This conductor takes 200 A through the floor of an insulating well, from a lead in oil to a screwed-in insert. Epoxy is moulded round it and must grip and seal it.

Measure from the contact face where the insert bottoms. The insert's 3/8-16 UNC thread, bore 7.8 mm, uses up to 14 mm above that face. The epoxy runs from 0.5 to 37.8 mm below it; its boss is 23.7 mm across, and at least 4 mm of resin must remain round the metal there. Beyond the epoxy come three 3/8-16 nuts, each 8.3 mm high and 14.3 mm across flats, a 1.6 mm washer and a 3 mm lug. The first nut needs a metal seat.

Loads are 20 N·m from the insert, 12 N·m at the nuts and 890 N of pull toward the insert. Faults reach 10 kA for 0.17 s or 3.5 kA for 3 s. Yearly need: 100,000.

Low resistance calls for ETP copper, and the torques call for hard copper. Cold forming from wire gives both, without cutting the ends down from bar.

The barrel is 14.2 mm across, which leaves 4.75 mm of resin in the boss and gives insert and first nut a copper shoulder each. A 7.6 mm relief beside each shoulder clears the 7.8 mm thread bore, so both seat fully. That relief is the weakest section: 45.4 mm², or 4.4 A/mm² at 200 A. At 20 N·m the insert pulls it with 20/(0.2 × 0.0095) = 10.5 kN, or 231 MPa before any twist, so the stud must not be annealed.

Two rolled grooves, 11.8 mm across and 3 mm wide, lock the barrel in the epoxy; 890 N on one groove face is 18 MPa. The barrel between them is drawn plain and gets a rolled knurl against turning. The oil end is 31 mm long: nuts, washer and lug take 29.5 mm.

CAD program (OpenSCAD, mm):

```openscad
// Stud.

$fn = 96;

THREAD_D = 9.525;
OIL_END = 31;
TIP_CHAMFER = 1;
// under the 7.8 bore of a 3/8-16 UNC-2B thread: insert and nut seat on the shoulders
RELIEF_D = 7.6;
RELIEF_L = 2.4;
// the thread for the insert, and the moulded-in barrel
WELL_END = 14;
STUD_D = 14.2;
STUD_EDGE = 0.25;
// near each end of the barrel: they seal it and take its pull
GROOVE_D = 11.8;
GROOVE_W = 3;
GROOVE_IN = 5.5;
SHOULDER_DEPTH = 53.2;
SHOULDER_PROUD = 0.5;  // above the boss, so that the insert bottoms on copper
LENGTH = 123;
BODY_L = 91;
Z_MOUTH = SHOULDER_DEPTH;
Z_BOSS = -SHOULDER_PROUD;
Z_HUB = Z_MOUTH - BODY_L;
Z_TIP = Z_MOUTH - LENGTH;
Z_NUT = Z_TIP + OIL_END;
Z_GROOVES = [Z_HUB + GROOVE_IN, Z_BOSS - GROOVE_IN];

ARC_STEPS = 8;  // facets in each rounded corner

function point(corner) = [corner[0], corner[1]];
function direction(from, to) = (to - from) / norm(to - from);

// Quarter arc of the given radius in the right-angled corner p, between its neighbours.
function arc(before, p, after, radius) =
    let (u = direction(p, before), v = direction(p, after), centre = p + radius * (u + v))
    [for (i = [0 : ARC_STEPS])
        let (a = 90 * i / ARC_STEPS)
        centre - radius * (v * cos(a) + u * sin(a))];

// A face through corners [r, z]; a third number rounds that corner.
module outline(corners) {
    n = len(corners);
    polygon([
        for (i = [0 : n - 1])
            let (corner = corners[i])
            each len(corner) == 3
                ? arc(point(corners[(i + n - 1) % n]), point(corner),
                      point(corners[(i + 1) % n]), corner[2])
                : [corner]
    ]);
}

major = THREAD_D / 2;
relief = RELIEF_D / 2;
barrel = STUD_D / 2;
groove = GROOVE_D / 2;
grooves = [
    for (z = Z_GROOVES, edge = [[barrel, -1], [groove, -1], [groove, 1], [barrel, 1]])
        [edge[0], z + edge[1] * GROOVE_W / 2, STUD_EDGE]
];

module stud() {
    rotate_extrude()
        outline([
            // terminal thread and its relief
            [0, Z_TIP],
            [major - TIP_CHAMFER, Z_TIP],
            [major, Z_TIP + TIP_CHAMFER],
            [major, Z_NUT - RELIEF_L],
            [relief, Z_NUT - RELIEF_L, STUD_EDGE],
            [relief, Z_NUT, STUD_EDGE],
            // barrel
            [barrel, Z_NUT, STUD_EDGE],
            each grooves,
            [barrel, 0, STUD_EDGE],
            // relief and thread for the insert
            [relief, 0, STUD_EDGE],
            [relief, RELIEF_L, STUD_EDGE],
            [major, RELIEF_L],
            [major, WELL_END - TIP_CHAMFER],
            [major - TIP_CHAMFER, WELL_END],
            [0, WELL_END]
        ]);
}

stud();
```
